This rigid corner piece joins two crossing 45 mm aluminium profiles; one is fixed to its upright back, and the other turns under its flat underside until clamped. Measured from the corner line where those two square faces meet, each face has an M8 countersunk screw at 22.5 mm, on the centre of a slot with a 10.2 mm mouth, 6 mm lips and a floor at least 12.5 mm deep. The back's slot runs along the corner line. The screws are 20 mm long with 90 degree heads, 16 mm across and 4.4 mm high, and need 5 mm of thread past the lips. Each clamps with up to 12 kN. A load of 1,000 N in any direction acts at the underside's screw, and the back must not twist on its slot. Beyond that screw, nothing may reach further than 22.5 mm from its axis. It works indoors, and 100,000 are needed a year.

At 100,000 a year a die pays, so I cast it in A380 aluminium, in a die without slides that opens along the back's screw. The casting leans 1 degree in the die, which drafts the underside while the two faces stay square.

A 4 mm bore ahead of each cone lets the screw reach 12.1 mm into the slot: 6.1 mm past the lips and 0.4 mm off the floor. That makes the legs 8.2 and 8.4 mm thick. The lower leg ends in a half circle, 20.5 mm from its screw at most.

The load twists the back with 22.5 Nm, so two tabs, 10 mm wide and 29 mm apart, stop it within 0.34 degrees. Four pockets save about 8 g and leave a 22 mm boss, which spreads 12 kN over the lips at 73 MPa. Two side gussets carry the load past the cored wall. The underside's hole lies across the die's opening, so it is drilled and countersunk afterwards. The back's cone is cast, but its 9 mm bore has no draft and leans with the casting, so it is drilled too.

The model, in build123d:

```python
"""Bracket."""

from math import radians, tan
from build123d import *

WIDTH = 38.5
HEIGHT = 43
LENGTH = 43
SQUARE_T = 8.2  # the screw's head lies 0.3 under the face
ROUND_T = 8.4  # at the pivot
CORNER_R = 1.8
EDGE_R = 1.2
ROUND_EDGE_R = 0.6
INSIDE_R = 0.5
BACK_CHAMFER = 0.3  # keeps flash and gate scar off the back
GUSSET_T = 4  # at the root
GUSSET_TOP = 35
GUSSET_FOOT = 23
GUSSET_R = 0.8
TOP_DRAFT = 3
LEG_DRAFT = 2
SIDE_DRAFT = 1
GUSSET_DRAFT = 1.5
GRID = 45
HOLE_AT = GRID / 2
BORE_D = 9  # ISO 273 medium, drilled
BORE_LENGTH = 4  # from the mounting face to the cone
SINK_D = 17.4
SINK_ANGLE = 90
TAB_W = 10
TAB_LENGTH = 5
TAB_HEIGHT = 3
TAB_PITCH = 29
TAB_DRAFT = 3
TAB_CHAMFER = 0.5
EJECTOR_D = 5
EJECTOR_PROUD = 0.2
EJECTOR_PITCH = (19, 22)
EJECTOR_MID = 25.5
SEAM_AT = 38
SEAM_W = 0.4
SEAM_PROUD = 0.1
POCKET_DEPTH = 5.7
POCKET_DRAFT = 5
POCKET_CORNER_R = 1.5
POCKET_FLOOR_R = 0.8
RIM = 2.5
HEEL = 7  # the rim along the corner, through which the casting fills
RIB = 3
TAB_RIB = 12
BOSS_D = 22  # bears on both lips of slot B10


def slope(angle):
    return tan(radians(angle))


def leg_top(reach):
    """Height of the round leg's drafted top, that far from the back."""
    return ROUND_T + (HOLE_AT - reach) * slope(LEG_DRAFT)


END_R = WIDTH / 2 - (LENGTH - WIDTH / 2) * slope(SIDE_DRAFT)
END_AT = LENGTH - END_R
SINK_AT = BORE_LENGTH + (SINK_D - BORE_D) / 2 / slope(SINK_ANGLE / 2)
BACK = Plane(origin=(0, 0, HOLE_AT), x_dir=(1, 0, 0), z_dir=(0, -1, 0))
UNDERSIDE = Plane(origin=(0, -HOLE_AT, 0))


def plan():
    """Outline from above: drafted sides that run into the round end."""
    with BuildSketch() as outline:
        with BuildLine():
            end = CenterArc((0, -END_AT), END_R, 180 + SIDE_DRAFT, 180 - 2 * SIDE_DRAFT)
            Polyline(end @ 1, (WIDTH / 2, 0), (-WIDTH / 2, 0), end @ 0)
        make_face()
    return outline.sketch


def body():
    """Legs, gussets and die marks, before holes, pockets and tabs."""
    corner = (-SQUARE_T, leg_top(SQUARE_T))
    with BuildPart() as angle:
        # Both legs, overwide
        with BuildSketch(Plane.YZ):
            Polygon((0, 0), (0, HEIGHT), (-SQUARE_T, HEIGHT - SQUARE_T * slope(TOP_DRAFT)),
                    corner, (-GRID, leg_top(GRID)), (-GRID, 0), align=None)
        extrude(amount=GRID / 2, both=True)

        # Gussets, rounded along their inner edges and blended into the legs
        with BuildPart() as gussets:
            with BuildSketch(Plane.YZ):
                Polygon(corner, (-SQUARE_T, GUSSET_TOP), (-GUSSET_FOOT, leg_top(GUSSET_FOOT)), align=None)
            extrude(amount=GRID / 2)
            split(bisect_by=Plane(origin=(WIDTH / 2 - GUSSET_T, *corner), z_dir=(1, slope(GUSSET_DRAFT), 0)))
            inside = gussets.faces().sort_by(Axis.X)[0]
            fillet(inside.edges().sort_by(SortBy.LENGTH)[-1], GUSSET_R)
            mirror(about=Plane.YZ)
        fillet(angle.edges().filter_by(lambda edge: edge.is_interior), INSIDE_R)

        # Sides, top corners, and one round that runs along the top and down both gussets
        extrude(plan(), amount=HEIGHT, mode=Mode.INTERSECT)
        fillet(angle.faces().sort_by(Axis.Z)[-1].edges().group_by(SortBy.LENGTH)[0], CORNER_R)
        fillet(angle.faces().sort_by(Axis.Z)[-1].edges().sort_by(Axis.Y)[0], EDGE_R)

        # The round leg, with its tighter edge
        with BuildPart() as leg:
            extrude(plan(), amount=HEIGHT)
            split(bisect_by=Plane(origin=(0, *corner), z_dir=(0, slope(LEG_DRAFT), -1)))
            fillet(leg.faces().sort_by(Axis.Z)[-1].edges().sort_by(Axis.Y)[:-1], ROUND_EDGE_R)

        # The back's edge, where the die parts
        chamfer(angle.faces().sort_by(Axis.Y)[-1].edges(), BACK_CHAMFER)

        # Ejector marks and seam
        with BuildSketch(Plane.XZ.offset(SQUARE_T)):
            with Locations((0, EJECTOR_MID)), GridLocations(*EJECTOR_PITCH, 2, 2):
                Circle(EJECTOR_D / 2)
        extrude(amount=EJECTOR_PROUD)
        with BuildSketch(Plane.XZ.offset(SQUARE_T)):
            with Locations((0, SEAM_AT)):
                Rectangle(WIDTH - 2 * CORNER_R, SEAM_W)
        extrude(amount=SEAM_PROUD)
    return angle.part


def screw_seat(face):
    """The room of a countersunk screw in the leg behind that mounting face."""
    with BuildPart() as seat:
        with BuildSketch(Plane.XZ):
            Polygon((0, 0), (BORE_D / 2, 0), (BORE_D / 2, BORE_LENGTH), (SINK_D / 2, SINK_AT),
                    (SINK_D / 2, SINK_AT + 1), (0, SINK_AT + 1), align=None)
        revolve(axis=Axis.Z)
    return face * seat.part


def pockets():
    """The room of the four pockets in the back."""
    with BuildPart() as room:
        with BuildSketch():
            with Locations((0, HEEL - HOLE_AT)):
                Rectangle(WIDTH - 2 * RIM, HEIGHT - HEEL - RIM, align=(Align.CENTER, Align.MIN))
            Circle(BOSS_D / 2, mode=Mode.SUBTRACT)
            Rectangle(GRID, TAB_RIB, mode=Mode.SUBTRACT)
            Rectangle(RIB, GRID, mode=Mode.SUBTRACT)
            offset(amount=-POCKET_CORNER_R)
            offset(amount=POCKET_CORNER_R)
        extrude(amount=POCKET_DEPTH, taper=POCKET_DRAFT)
        fillet(room.edges().group_by(Axis.Z)[-1], POCKET_FLOOR_R)
    return BACK * room.part


def tabs():
    """The keys that square the bracket to its profile and keep it from turning."""
    with BuildPart() as keys:
        with BuildSketch():
            with GridLocations(TAB_PITCH, 0, 2, 1):
                Rectangle(TAB_LENGTH, TAB_W)
        extrude(amount=TAB_HEIGHT, taper=TAB_DRAFT)
        chamfer(keys.edges().group_by(Axis.Z)[-1], TAB_CHAMFER)
    return -BACK * keys.part


with BuildPart() as bracket:
    add([body(), tabs()])
    add(pockets(), mode=Mode.SUBTRACT)
    add([screw_seat(BACK), screw_seat(UNDERSIDE)], mode=Mode.SUBTRACT)

result = bracket.part
```
